In the middle of a gear clock, a nut on the movement's M8 bush clamps the movement to a plastic base. A gear turns round the same bush at 4 rpm and must stay free however tight the nut is. We need the spacer that makes both possible, 20,000 a year.

Measure from the base's floor, where the spacer stands. A boss on the floor, with an 11 mm bore, surrounds it up to 3.3 mm. The plastic gear rides above the boss; it is 12.8 mm long and its bore is 11 mm at the narrow end. On top come an M8 washer, 16 mm across, and the nut. The gear should have 0.2 to 0.6 mm of end play. It runs dry, indoors.

The spacer has to carry the clamp without getting shorter. A plastic one would creep, and the gear would slowly lose its end play. I turn it from free-cutting brass, which also makes a good dry journal for a plastic hub.

The boss and gear stack to 3.3 + 12.8 = 16.1 mm. A length of 16.5 leaves 0.4 mm, the middle of the range. The washer then bears on the brass and not on the gear.

The outside is 10.8 mm, 0.2 under the gear's bore at its narrow end, and it drops into the boss with the same clearance. The bore is 8.2 mm, which slides over the bush's thread and leaves a 1.3 mm wall. Both outer edges have a 0.3 mm chamfer, so the gear goes on without scraping.

The model, in FreeCAD:

```python
"""Sleeve."""

import FreeCAD as App
import Part
from FreeCAD import Vector

END_GAP = 0.2
CROWN_LEVEL = 25
SPIGOT_H = 2.8
SUN_BORE_D = 11
BUSH_HOLE_D = 8.2
RUN_FIT = 0.2
SLEEVE_EDGE = 0.3
SLEEVE_D, SLEEVE_FOOT, SLEEVE_TOP = SUN_BORE_D - RUN_FIT, 11.5, CROWN_LEVEL + SPIGOT_H + END_GAP

sleeve_h = SLEEVE_TOP - SLEEVE_FOOT

sleeve = Part.makeCylinder(SLEEVE_D / 2, sleeve_h)
rims = [e for e in sleeve.Edges if isinstance(e.Curve, Part.Circle)]
sleeve = sleeve.makeChamfer(SLEEVE_EDGE, rims)
sleeve = sleeve.cut(Part.makeCylinder(BUSH_HOLE_D / 2, sleeve_h + 2, Vector(0, 0, -1)))

result = sleeve
Part.show(result)
```
